An optical read head must ride 2.2 mm from a measuring tape, within 0.15 mm, and square to it, though no hand can reach it once its carriage is on the machine. This piece fills the space between the head, 35 x 13.5 x 10 mm with two M3 threads 18 mm apart, and a milled seat in the carriage's back plate; the seat's floor is 27.7 mm from the tape's face, and a shoulder 1 mm high runs along it 9.75 mm above the tape's centre line. Screws come through the plate from the far side, the slide accelerates at up to about 40 m/s² when empty, and 60 spacers a year are wanted.

The distances fix the thickness: 27.7 - 2.2 - 10 = 15.5 mm. Nobody can adjust the head later, so the spacer must also aim it.

A lip 3 mm thick runs along the upper edge and stands 2 mm proud on the head's side. The head lies against the lip's inner face, and the lip's outer face lies against the carriage's shoulder. Half the head's width plus the lip is 6.75 + 3 = 9.75 mm, which puts the head on the tape's centre line.

I mill it from 6061 flat bar, 35 mm long like the head. Milled faces hold the thickness well within the 0.15 mm allowed, so no shims are needed.

Two 3.4 mm holes, 18 mm apart, let the head's own screws clamp all three pieces together. The spacer needs no fastening of its own.

CAD program (CadQuery, mm):

```python
"""Head spacer. The read head lies against its lip, and the lip against a shoulder of the saddle, the carriage's back plate.

Z = 0 is the face that the head lies on, and Z points to the saddle; Y = 0 is level with the tape's centre line, and Y points up.
"""

import cadquery as cq

CLEARANCE = {3: 3.4, 4: 4.5, 5: 5.5, 6: 6.6, 8: 9, 10: 11}
SHOULDER = 2  # depth of the seats that align the rails
REBATE = 1  # depth of the seats that locate tracks and plates

X_RAIL_BLOCK_TOP = 28
SADDLE_Y = SHOULDER - X_RAIL_BLOCK_TOP + REBATE  # the saddle's rear face; this and HEAD_GAP count from 1.7 in front of the tape's face
HEAD_L, HEAD_W, HEAD_H, HEAD_GAP, HEAD_SCREWS = 35, 13.5, 10, 0.5, (-9, 9)
HEAD_SPACER_T = -SADDLE_Y + REBATE - HEAD_GAP - HEAD_H
HEAD_LIP_W, HEAD_LIP_H = 3, 2

spacer = (
    cq.Workplane("YZ")
    .polyline(
        [
            (-HEAD_W / 2, 0),
            (HEAD_W / 2, 0),
            (HEAD_W / 2, -HEAD_LIP_H),
            (HEAD_W / 2 + HEAD_LIP_W, -HEAD_LIP_H),
            (HEAD_W / 2 + HEAD_LIP_W, HEAD_SPACER_T),
            (-HEAD_W / 2, HEAD_SPACER_T),
        ]
    )
    .close()
    .extrude(HEAD_L / 2, both=True)
    .faces(">Z")
    .workplane(origin=(0, 0, 0))
    .pushPoints([(x, 0) for x in HEAD_SCREWS])
    .hole(CLEARANCE[3])
)

result = spacer
```
